- Crosspiece at the bottom of a soldering robot's lifting and turning shaft. The sprung iron holder slides up and down on it. One per machine, 300 machines a year.
- Datum: the shaft's axis and lower end; heights upward, in mm.
- The shaft is 15 in diameter, with a ball groove down its left and right sides. A separate cap, 28 wide and 24 high, presses on its front half from 0.5 to 24.5.
- Two ball bushes, 12 in diameter and 35 long, stand 23 to the left and right, from 5.5 to 40.5. Springs push on their lower ends and pin heads rest on their upper ends, so both ends stay free. The pins must not bind.
- The holder's flat top waits at -7.5. It must be stopped after 7 of travel, before it meets the shaft.
- Turning torque: at most 0.8 N m. Tip load: 10 N upward, 57 off the axis.
- Indoors, near a hot iron.

The yoke must grip the shaft without slip and hold two bushes parallel to it. It is milled from a block of aluminium 6061, light because it is lifted at every joint, and anodised gold. All three bores are made in one set-up; if they weren't parallel, the pins would bind.

An 11 mm thick crossbar, 78 x 24 mm, holds the bushes in their upper half and leaves both ends free. M4 screws from its ends fix them. These are only nipped, and kept by thread locker: driven hard, they would press the bushes' thin shells out of round, and the pins would bind.

Below it a half boss, 28 mm wide and 26 mm high, backs the shaft, and four M3 screws draw the cap against it. The boss stops 0.5 mm behind the shaft's middle, so that the clamp closes on the shaft and not on itself. For 0.8 N m, at a friction of 0.15, the cap must press with 0.8 / (2 x 0.15 x 0.0075) = 356 N, or 89 N a screw.

The boss ends 0.5 mm below the shaft. It is the stop that ends the holder's travel at 7 mm.

The part in build123d (millimetres):

```python
"""Yoke. The shaft's axis is x = y = 0 and its lower end lies at z = -57.5; the front looks to -y."""

from build123d import *

SLIP = 0.01  # play of a ring in an H7 seat, or on a g6 journal
SPLINE_D = 15
YOKE_HALF, YOKE_D, YOKE_R, YOKE_Z, YOKE_BOSS, YOKE_LOW, YOKE_SPLIT = 39, 24, 5, (-32, -21), 14, -58, 1
YOKE_CAP_Z = (-57, -33)
YOKE_CAP_FRONT = -8.5
YOKE_CAP_HOLES = (21, 12)
PIN_X = 23
BUSH_D = 12
PIN_GROOVE_D = 5.2
PIN_SCREW_Z = -71
TURNS = {"+Z": Rot(0, 0, 0), "-Z": Rot(180, 0, 0), "-Y": Rot(90, 0, 0), "+Y": Rot(-90, 0, 0), "+X": Rot(0, 90, 0), "-X": Rot(0, -90, 0)}


def spot(way, level, point):
    """A place on the face that looks along way; point gives the other two coordinates in the order x, y, z."""
    at = list(point)
    at.insert("XYZ".index(way[1]), level)
    return Pos(*at) * TURNS[way]


def spots(way, level, points):
    return [spot(way, level, point) for point in points]


def grid(us, vs):
    return [(u, v) for u in us for v in vs]


def pair(half, middle=0):
    return (middle - half, middle + half)


def corners(width, height, middle=(0, 0)):
    return grid(pair(width / 2, middle[0]), pair(height / 2, middle[1]))


def within(frames, places):
    return [frame * place for frame in frames for place in places]


YOKE_SCREWS = spots("-Y", YOKE_CAP_FRONT, corners(*YOKE_CAP_HOLES, (0, sum(YOKE_CAP_Z) / 2)))
BUSH_SCREWS, PIN_SCREWS = ([spot(way, x, (0, z)) for way, x in zip(("-X", "+X"), pair(PIN_X + d / 2))] for d, z in ((BUSH_D, sum(YOKE_Z) / 2), (PIN_GROOVE_D, PIN_SCREW_Z)))  # at their tips
BELOW = (Align.CENTER, Align.CENTER, Align.MAX)
CUT = Mode.SUBTRACT


def patch(us, vs, radius=0, mode=Mode.ADD):
    """A rectangle of the sketch between two values each way."""
    size = abs(us[1] - us[0]), abs(vs[1] - vs[0])
    with Locations((sum(us) / 2, sum(vs) / 2)):
        if radius:
            RectangleRounded(*size, radius, mode=mode)
        else:
            Rectangle(*size, mode=mode)


def discs(points, d, mode=Mode.ADD):
    with Locations(*points):
        Circle(d / 2, mode=mode)


def drill(places, d, depth, start=0):
    """Holes down from each place, beginning start below it. Through threads are drawn so, at their major diameter."""
    with Locations(*within(places, [Pos(0, 0, -start)])):
        Cylinder(d / 2, depth, align=BELOW, mode=CUT)


with BuildPart() as part:
    with BuildSketch(Plane.XY.offset(YOKE_Z[0])):
        RectangleRounded(2 * YOKE_HALF, YOKE_D, YOKE_R)
    extrude(amount=YOKE_Z[1] - YOKE_Z[0])
    with BuildSketch(Plane.XY.offset(YOKE_LOW)):  # rear half of the split clamp
        patch(pair(YOKE_BOSS), (YOKE_SPLIT / 2, YOKE_D / 2))
    extrude(amount=YOKE_Z[0] - YOKE_LOW)
    with BuildSketch(Plane.XY.offset(YOKE_LOW)):  # seats of the spline shaft and of two LM6L bushes
        Circle(SPLINE_D / 2)
        discs(grid(pair(PIN_X), [0]), BUSH_D + SLIP)
    extrude(amount=YOKE_Z[1] - YOKE_LOW, mode=CUT)
    drill(YOKE_SCREWS, 3, YOKE_D)
    drill(BUSH_SCREWS, 4, BUSH_D, 1 - BUSH_D)

result = part.part
```
